Three rods cross a robot's claw between its side plates. Two of them are end stops for the wrist, one of these also anchors a spring, and the third stops the lower jaw. All three should be the same part, so three a year.

- The plates are 139.7 mm apart inside, each with a 5.5 mm hole for an M5 x 16 screw through 6.35 mm.
- Datum: the rod's middle. On a stop rod two rubber sleeves, 11.6 mm in bore, are pushed on and grip it, from 38.1 to 63.5 mm on either side.
- When the wrist hits its stop with the motor still pushing, each sleeve passes on about 2.2 kN.
- The spring's hook has 3.2 mm wire and a 12.6 mm eye. It slides on from one end and must stay at the middle.

The sleeves and the hook's eye leave little choice of diameter: 12 mm stretches the rubber by 0.4 mm and still passes the 12.6 mm eye.

Each 2.2 kN acts 19 mm from its plate, so the whole length between the sleeves carries 2,200 × 19.05 = 42 N·m. That is also where the hook must be held. A groove 4 mm wide takes the 3.2 mm wire, and I keep it shallow, 10 mm across at its floor. There the stress is 41,910 / (π × 10³ / 32) = 427 MPa. 6061 yields at 240, so the rod is 7075, at about 480. The margin is slim, and a deeper groove would use it up: at 9 mm it would be 586 MPa.

The rod is turned from bar, faced to 139.7 mm, with M5 threads 12 mm deep at both ends; the screws enter by 9.7 mm. The jaw's stop doesn't need the groove, but one part for all three places saves a mix-up.

CAD program (CadQuery, mm):

```python
"""Claw rod."""

import cadquery as cq

THREAD = {3: 0.5, 4: 0.7, 5: 0.8, 6: 1, 8: 1.25, 10: 1.5}
CLAW_IN = 69.85
ROD_D, ROD_THREAD, ROD_GROOVE = 12, 12, (10, 4)  # the spring's hooks lie in the grooves, which are shallow because two rods are the wrist's stops


def tapped(body, face, thread, depth):
    """Blind threads, drilled three pitches deeper."""
    drill = round(thread - THREAD[thread] + 0.01, 1)
    return (
        body.faces(face).workplane().hole(thread, depth)
        .faces(face).workplane().hole(drill, depth + 3 * THREAD[thread])
    )


def groove(d, low, high):
    return cq.Workplane("XY", origin=(0, 0, low)).circle(d).circle(d / 2).extrude(high - low)


def make_tapped_bar(d, length, thread, depth):
    bar = cq.Workplane("XY").circle(d / 2).extrude(length / 2, both=True)
    bar = bar.edges("%CIRCLE").chamfer(0.5)
    for end in ("<Z", ">Z"):
        bar = tapped(bar, end, thread, depth)
    return bar


length = 2 * CLAW_IN

rod = make_tapped_bar(ROD_D, length, 5, ROD_THREAD)
rod = rod.cut(groove(ROD_GROOVE[0], -ROD_GROOVE[1] / 2, ROD_GROOVE[1] / 2))

result = rod
```
